We need the top plate of the welded stand under a bag-stacking robot, 500 a year. Datum: the plate's centre, x forward.

Below, it is welded to four 100 mm square legs centred at x, y = ±405 and to the 100 mm wide beams between them. On top stands the robot's foot, an 800 mm disc with a 300 mm wide box running off the plate to the rear. Eight M24 × 60 bolts hold it, on a 700 circle, 12° either side of each diagonal, through 26 mm of foot and a 6 mm washer. Two locating pins with 12 mm shanks sit at y = ±365. Fitters must reach screws on a 270 circle inside the foot from below.

In service the foot brings 20 kN·m of tilting and 9 kN·m of turning. A crash may bring about 106 kN·m of turning, once. The finished stand is lifted by crane. Indoors, dusty, hosed down.

The foot needs a flat face, and welding pulls a plate out of flat. So I plasma-cut a 930 mm square from 30 mm S235, weld it to the stand and only then mill the seat 2 mm deep. The recess follows the foot with 5 mm to spare, so only that area is machined. The edge stands 10 mm outside the legs, which leaves a ledge for the weld.

Of each bolt, 60 − 26 − 6 = 28 mm reaches into the plate. That is just the thickness left under the seat, so the M24 threads go right through and need no nuts. In a crash each bolt takes 106 / (8 × 0.35) = 38 kN sideways, or 107 MPa on its 353 mm² stress area.

The pin holes are reamed after welding too. The beams begin at y = ±355, under the holes, so a drill sent right through would cut into the weld there. The holes are therefore blind: reamed 15 mm deep, as the shanks are only 12 mm long, with the drill's tip no deeper than 22 mm, which leaves at least 6 mm of plate. A 440 mm opening gives access to the screws inside the foot. Four M12 threads on a 660 mm square take eyebolts.

The part in CadQuery (millimetres):

```python
"""Pedestal top. The origin is at the plate's centre in plan, with z = 0 on its underside and the robot's seat on top."""

import math
import cadquery as cq

FOOT_DOWEL_SHANK, FOOT_DOWEL_SHANK_L = 12, 12
TABLE, TABLE_T, TABLE_HOLE = 930, 30, 440
TABLE_SEAT = 2  # the robot's seat is milled this deep after welding
FOOT_R = 400
FOOT_BOLT_R = 350
FOOT_BOLT_SPREAD = 12
BOX_HALF = 150


def polar(radius, angle):
    return radius * math.cos(math.radians(angle)), radius * math.sin(math.radians(angle))


def reamed_blind(d, depth, under=0):
    """A cutter for a blind hole that ends in the drill's point, with its mouth at the origin."""
    r = (d - under) / 2
    tip = -depth - r / math.tan(math.radians(59))
    return (
        cq.Workplane("XZ")
        .polyline([(0, 0), (r, 0), (r, -depth), (0, tip)])
        .close()
        .revolve(360, (0, 0, 0), (0, 1, 0))
    )


FOOT_BOLTS = [polar(FOOT_BOLT_R, 45 + 90 * k + way * FOOT_BOLT_SPREAD) for k in range(4) for way in (-1, 1)]
FOOT_DOWELS = [(0, -FOOT_BOLT_R - 15), (0, FOOT_BOLT_R + 15)]
TABLE_FACE = TABLE_T - TABLE_SEAT
TABLE_EYES = [(x, y) for x in (-330, 330) for y in (-330, 330)]  # for eyebolts
SEAT_R, BOX_SEAT = FOOT_R + 5, (-TABLE / 2 - 15, 60 - FOOT_R, -BOX_HALF - 5, BOX_HALF + 5)

x0, x1, y0, y1 = BOX_SEAT

top = (
    cq.Workplane("XY")
    .box(TABLE, TABLE, TABLE_T, centered=(True, True, False))
    .edges("|Z")
    .fillet(15)
    .faces(">Z")
    .workplane(origin=(0, 0, TABLE_T))
    .hole(TABLE_HOLE)
    .moveTo(0, 0)
    .circle(SEAT_R)
    .cutBlind(-TABLE_SEAT)
    .moveTo((x0 + x1) / 2, (y0 + y1) / 2)
    .rect(x1 - x0, y1 - y0)
    .cutBlind(-TABLE_SEAT)
    .pushPoints(FOOT_BOLTS)
    .hole(24)
    .pushPoints(TABLE_EYES)
    .hole(12)
)

dowel_hole = reamed_blind(FOOT_DOWEL_SHANK, FOOT_DOWEL_SHANK_L + 3, 0.02)  # the beams' welds lie beneath
for x, y in FOOT_DOWELS:
    top = top.cut(dowel_hole.translate((x, y, TABLE_FACE)))

result = top
```
